Design the link between two hinges of a bow's stabilizer mount. Take the level spigot's axis as datum.

The spigot is 17.92 mm across and 20.1 mm long, between a 23 mm shoulder and a 26 mm cap. A wave washer needs 0.6 mm at the cap's end. This part turns on the spigot and locks with a 1/4 in hex key. The spigot may enter from either side. A pointer beside the part, level with the datum on the side away from the arm's hinge, reads 20° up to 60° down, in steps of 3° or finer.

The arm swings about an upright axis 15.5 mm from the datum, and runs back under the spigot. Its flat top lies 14 mm below the datum. In it are a 15.2 mm bore, 3.8 mm deep, and then a 60° conical seat, 14.8 mm across at the top. A 5/16-24 screw comes up through the seat and ends 11.9 mm below the datum. The arm's end, of 9.5 mm radius, has a scale that needs an index.

Each lock holds 6.9 N·m. Outdoor use, light, black; 1,500 yearly.

A split ring locks on a plain spigot and lets it in from either side. The ring is 26 mm outside, 18 mm in the bore and 19.5 mm long, which leaves the washer its 0.6 mm. It runs into an ear with a 1 mm slit.

A 5/16-24 clamp screw at 7 N·m pulls 4.4 kN; on the spigot's two sides that holds 2 × 0.15 × 4.4 kN × 9 mm = 12 N·m. The upper ear keeps 5.5 mm under the screw's head. One tapped hole serves this screw from above and the arm's from below.

Under the ear, a 15 mm neck 4.6 mm long carries a 60° cone. The cone meets the arm's seat while the flat faces are still 1 mm apart, so the arm's screw wedges it fully.

It is milled from 6061-T6 flat bar and anodised black. Ticks each 2.5° are then engraved along both edges, for either hand, with an index line on the ear's end.

The part in FreeCAD (millimetres):

```python
"""Knuckle. Origin at the middle of the drum."""

from math import acos, atan2, cos, hypot, radians, sin, tan
import FreeCAD as App
import Part
from FreeCAD import Vector

THREAD_D = 7.94
SCREW_HOLE = 8.4
HEAD_BORE, HEAD_BORE_ROUND = 12.5, 0.3
DRUM_D, DRUM_W = 26, 19.5
BORE_D = 18
BORE_BEVEL = 0.6
PIVOT_Y = 15.5
EAR_TOP = 11
CLAMP_SEAT = 6.5
SLIT = 1
CONE_D, CONE_L, CONE_ANGLE = 15, 4.4, 30  # carries the arm, and is steep enough to let go
NECK_L = 4.6  # takes the cone below the arm's rim and its scale
TICK_W, TICK_DEPTH = 0.25, 0.2
TICK_STEP, TICKS_BELOW, TICKS_ABOVE = 2.5, 11, 27
TICK_LENGTHS = (7.7, 2.6, 3.8, 2.6)  # a long one each 10 degrees
MARK_W = 1.8
MARK_L = 1.4
MARK_X = 1.3
ARM_TICK_LENGTHS = (4, 2.5)
DRUM_R = DRUM_D / 2
CONE_SLOPE = tan(radians(CONE_ANGLE))
PEG_L = NECK_L + CONE_L
DRUM_TICKS = [(k * TICK_STEP, TICK_LENGTHS[k % 4]) for k in range(-TICKS_BELOW, TICKS_ABOVE + 1)]


def prism(corners, direction):
    """A closed polygon, extruded."""
    return Part.Face(Part.makePolygon(corners + corners[:1])).extrude(direction)


def groove(radius, start, length, width=TICK_W, depth=TICK_DEPTH):
    """A V along Z on the +X side of a cylinder."""
    corners = [
        Vector(radius - depth, 0, start),
        Vector(radius + depth, -width, start),
        Vector(radius + depth, width, start),
    ]
    return prism(corners, Vector(0, 0, length))


def arrow(base, way):
    """Corners of an index triangle that points along X."""
    return [(base, way * MARK_W / 2), (base, -way * MARK_W / 2), (base + way * MARK_L, 0)]


DIAL = App.Rotation(Vector(0, -1, 0), Vector(0, 0, -1), Vector(1, 0, 0))


def knuckle_outline(x):
    """Drum and ear, seen along the drum."""
    tangent = atan2(EAR_TOP, PIVOT_Y) + acos(DRUM_R / hypot(PIVOT_Y, EAR_TOP))
    ear_end = PIVOT_Y + DRUM_W / 2
    bottom = Vector(x, 0, -DRUM_R)
    crown = Vector(x, DRUM_R * cos(tangent), DRUM_R * sin(tangent))
    lines = Part.makePolygon([
        bottom,
        Vector(x, ear_end, -DRUM_R),
        Vector(x, ear_end, EAR_TOP),
        Vector(x, PIVOT_Y, EAR_TOP),
        # A slope from the drum's crown backs the upper ear against the clamp screw
        crown,
    ])
    arc = Part.Arc(crown, Vector(x, -DRUM_R, 0), bottom).toShape()
    return Part.Face(Part.Wire(lines.Edges + [arc]))


half = DRUM_W / 2
knuckle = knuckle_outline(-half).extrude(Vector(DRUM_W, 0, 0))

# The ear is round about the screws
ear_round = Part.makeCylinder(half, DRUM_D, Vector(0, PIVOT_Y, -DRUM_R))
ear_corners = Part.makeBox(
    DRUM_D, DRUM_D, DRUM_D, Vector(-DRUM_R, PIVOT_Y, -DRUM_R)
).cut(ear_round)
knuckle = knuckle.cut(ear_corners)

# Bore for the spigot
bore = Part.makeCylinder(BORE_D / 2, 2 * DRUM_W, Vector(-DRUM_W, 0, 0), Vector(1, 0, 0))
knuckle = knuckle.cut(bore)
bore_edges = [
    edge for edge in knuckle.Edges
    if isinstance(edge.Curve, Part.Circle) and abs(edge.Curve.Radius - BORE_D / 2) < 1e-6
]
knuckle = knuckle.makeChamfer(BORE_BEVEL, bore_edges)

# Neck and cone for the arm
down = Vector(0, 0, -1)
neck = Part.makeCylinder(CONE_D / 2, NECK_L, Vector(0, PIVOT_Y, -DRUM_R), down)
cone = Part.makeCone(
    CONE_D / 2,
    CONE_D / 2 - CONE_L * CONE_SLOPE,
    CONE_L,
    Vector(0, PIVOT_Y, -DRUM_R - NECK_L),
    down,
)
knuckle = knuckle.fuse(neck.fuse(cone)).removeSplitter()

# One hole for both screws: clear above the slit, tapped below it
clear_hole = Part.makeCylinder(SCREW_HOLE / 2, DRUM_R, Vector(0, PIVOT_Y, 0))
head_bore = Part.makeCylinder(HEAD_BORE / 2, DRUM_R, Vector(0, PIVOT_Y, CLAMP_SEAT))
seat_edges = [edge for edge in head_bore.Edges if edge.CenterOfMass.z < CLAMP_SEAT + 0.001]
head_bore = head_bore.makeFillet(HEAD_BORE_ROUND, seat_edges)
peg_end = Vector(0, PIVOT_Y, -DRUM_R - PEG_L)
thread_hole = Part.makeCylinder(THREAD_D / 2, PEG_L + DRUM_D, peg_end)
countersink = Part.makeCone(SCREW_HOLE / 2, 0, SCREW_HOLE / 2, peg_end)
knuckle = knuckle.cut(clear_hole).cut(head_bore).cut(thread_hole).cut(countersink)
knuckle = knuckle.cut(Part.makeBox(DRUM_D, 2 * DRUM_D, SLIT, Vector(-DRUM_R, 0, 0)))
knuckle = knuckle.removeSplitter()

# A scale along each edge, for either hand, with a triangle at zero
ticks = []
for angle, length in DRUM_TICKS:
    for start in (-half, half - length):
        tick = groove(DRUM_R, start, length)
        tick.Placement = App.Placement(
            Vector(0, 0, 0), DIAL * App.Rotation(Vector(0, 0, 1), -angle)
        )
        ticks.append(tick)
knuckle = knuckle.cut(Part.makeCompound(ticks))
marks = [
    prism([Vector(x, -(DRUM_R - TICK_DEPTH), z) for x, z in corners], Vector(0, -1, 0))
    for corners in (arrow(MARK_X, 1), arrow(-MARK_X, -1))
]
knuckle = knuckle.cut(Part.makeCompound(marks))

# Index line for the arm's scale
index_line = groove(half, -DRUM_R, ARM_TICK_LENGTHS[0])
index_line.Placement = App.Placement(
    Vector(0, PIVOT_Y, 0), App.Rotation(Vector(0, 0, 1), 90)
)
knuckle = knuckle.cut(index_line)

result = knuckle.removeSplitter()
Part.show(result)
```
